This plate carries the circuit of a 50 A rectifier module and passes its heat to a heat sink. Datum: plate centre, x lengthwise.

- Heat: 105 W from a soldered ceramic tile with 38 x 32 mm of copper on its underside, centred.
- Heat sink: M5 threads at x = ±30, y = 0, with 10 mm washers. Thread pitch varies slightly.
- Moulded case: its skirts leave 40.4 mm between them across y. Its rim rests on the plate out to about x = ±30. Two 2.2 mm pegs, reaching 2 mm below the plate's top, enter at (28.75, 10) and (-28.75, -10). A soldering jig uses the same two points.
- The tile shrinks less than metal as solder cools. The finished underside must not be hollow.
- Length at most 80 mm; mass at most 80 g.
- Dry cabinet; the surface must take solder and resist tarnish.
- 100,000 a year.

Heat and solder strain point to copper: it conducts better than aluminium and expands less. At 3 mm the plate weighs about 71 g; at 4 mm it would weigh 94 g and miss the limit.

It is 72 x 40 mm, which leaves 0.2 mm to each case skirt. The ends taper to ears 15.5 mm wide at the tip, which leaves 5 mm of metal on either side of a 5.5 mm opening even there. The left ear has a 5.5 mm hole. The right has an open slot of the same width, which absorbs pitch error and lets the plate slide under a started screw. Two 2.5 mm holes give the pegs 0.15 mm of play all round.

At this volume a press pierces and blanks it. All openings but the peg holes are wider than the thickness, and the outer corners have 1.5 mm radii. The blank is then coined convex to R 2000, tumbled and nickel plated. Its flat shape is the state expected after soldering.

CAD program (OpenSCAD, mm):

```openscad
// Baseplate.

$fn = 96;

plate_l = 72;
plate_w = 40;
plate_t = 3;
ear_w = 15.5;
ear_angle = 30;
plate_r = 1.5;
mouth_r = 0.5;
fix_pitch = 60;
m5_hole = 5.5;
peg_y = 10;
peg_hole = 2.5;  // two holes that locate the soldering jig and then the case
case_l = 57.5;
pegs = [for (side = [1, -1]) [side * case_l / 2, side * peg_y]];
eps = 0.01;

module plate_outline() {
    shoulder = plate_l / 2 - (plate_w - ear_w) / 2 * tan(ear_angle);
    end = [
        [shoulder, -plate_w / 2],
        [plate_l / 2, -ear_w / 2],
        [plate_l / 2, ear_w / 2],
        [shoulder, plate_w / 2]
    ];
    offset(r = plate_r)
        offset(delta = -plate_r)
            polygon([for (side = [1, -1]) for (p = end) side * p]);
}

// Slot in the right ear, open at the end, with a rounded mouth
module open_slot() {
    hull()
        for (side = [1, -1])
            translate([plate_l / 2 + side * (plate_l - fix_pitch) / 2, 0])
                circle(d = m5_hole);
    translate([plate_l / 2 - mouth_r, 0])
        difference() {
            translate([0, -m5_hole / 2 - mouth_r])
                square([mouth_r + eps, m5_hole + 2 * mouth_r]);
            for (side = [1, -1])
                translate([0, side * (m5_hole / 2 + mouth_r)])
                    circle(r = mouth_r);
        }
}

linear_extrude(height = plate_t)
    difference() {
        plate_outline();
        open_slot();
        translate([-fix_pitch / 2, 0])  // round hole in the left ear
            circle(d = m5_hole);
        for (p = pegs)
            translate(p)
                circle(d = peg_hole);
    }
```
